Please design the seal between a small metal cable cover and its flat seat on a motor. It must keep out splashes and oil mist, round the rim and round the cable. We need 12,000 a year.

Take the middle of the seat as datum.

- The cover is 24 × 33 mm with 1.2 mm corners. Three stops, 5.4 mm across, at (±7, 11.5) and (-7, -11.5), hold its underside 0.8 mm above the seat.
- The room for wires inside must stay open. Its corners are (10, -14.5), (10, 7.3), (-10, 7.3), (-10, -7.3), (-2.8, -7.3) and (-2.8, -14.5).
- An 8 mm cable leaves along +y at x = 0, its axis 4.8 mm above the seat. It lies in a notch in the cover, from y = 7.3 to 16.5. The notch is 8.2 mm wide at the cover's underside and narrows to a round top, 7.6 mm across.

A flat sheet would seal the rim but leave two open corners beneath the round cable. So this is a moulded piece in nitrile rubber, which stands oil, with the sheet and a saddle for the cable in one.

The sheet is 1 mm thick. The cover's stops leave it 0.8 mm, a squeeze of 20%. It has the cover's outline, the opening for the wires, and three 5.4 mm holes that let the stops through to the metal.

The saddle rises 3 mm above the sheet and runs 7.2 mm inward from the edge. Its flanks follow the notch but are 0.1 mm wider on each side, so they press against the metal. Its hollow has a diameter of 7.6 mm, and the 8 mm cable beds into it. Cover above and saddle below then squeeze the sheath all round.

CAD program (build123d, mm):

```python
"""Lead gasket. As moulded: the cover and the cable press into it."""

import math
from build123d import *

COVER = (24, 33)
COVER_WALL = 2
COVER_R = 1.2
COVER_SCREWS = [(-7, 11.5), (7, 11.5), (-7, -11.5)]
COVER_BOSS = 4.2  # from a screw's centre to the chamber
GASKET_T, GASKET_FITTED, STOP_D = 1, 0.8, 5.4  # a bare stop under each screw keeps the squeeze at 20%, and earths the cover on its unpainted seat
NOTCH_D, NOTCH_DRAFT, SADDLE_H, SADDLE_GRIP = 7.6, 4, 3, 0.1  # notch and saddle squeeze the cable's sheath all round
POWER_CABLE_D = 8


def slope(degrees):
    return math.tan(math.radians(degrees))


def rounded_outline(points, plane=Plane.XY):
    """A face through corners (x, y) or (x, y, radius)."""
    with BuildSketch() as sketch:
        Polygon(*[p[:2] for p in points], align=None)
        for radius in sorted({p[2] for p in points if len(p) > 2}):
            wanted = [p[:2] for p in points if p[2:] == (radius,)]
            fillet([v for v in sketch.vertices() if any(math.dist((v.X, v.Y), p) < 1e-4 for p in wanted)], radius)
    face = sketch.face()
    return plane * (face if face.normal_at().Z > 0 else -face)


def chamber_corners():
    """The room for the cores under a lead cover; it passes the three screw bosses."""
    x, y = COVER[0] / 2 - COVER_WALL, COVER[1] / 2 - COVER_WALL
    boss_x, boss_y = COVER_SCREWS[2][0] + COVER_BOSS, COVER_SCREWS[2][1] + COVER_BOSS
    return [(x, -y, 1.5), (x, -boss_y, 1.5), (-x, -boss_y, 1.5), (-x, boss_y, 1.5), (boss_x, boss_y, 1.5), (boss_x, -y, 1.5)]


def notch_half_width(z):
    """Of the cable's notch, at this height over a lead cover's underside."""
    return NOTCH_D / 2 / math.cos(math.radians(NOTCH_DRAFT)) + (POWER_CABLE_D / 2 - z) * slope(NOTCH_DRAFT)


low, high = GASKET_T, GASKET_T + SADDLE_H
foot, horn = (notch_half_width(z - GASKET_FITTED) + SADDLE_GRIP for z in (low, high))
with BuildPart() as gasket:
    with BuildSketch():
        RectangleRounded(*COVER, COVER_R)
        add(rounded_outline(chamber_corners()), mode=Mode.SUBTRACT)
        with Locations(COVER_SCREWS):
            Circle(STOP_D / 2, mode=Mode.SUBTRACT)
    extrude(amount=GASKET_T)
    # The saddle fills the notch under the cable
    with BuildSketch(Plane.XZ.offset(-COVER[1] / 2)):
        Polygon((-foot, low), (foot, low), (horn, high), (-horn, high), align=None)
        with Locations((0, GASKET_FITTED + POWER_CABLE_D / 2 + SADDLE_GRIP)):
            Circle(NOTCH_D / 2, mode=Mode.SUBTRACT)
    extrude(amount=COVER_BOSS + 3)

result = gasket.part
```
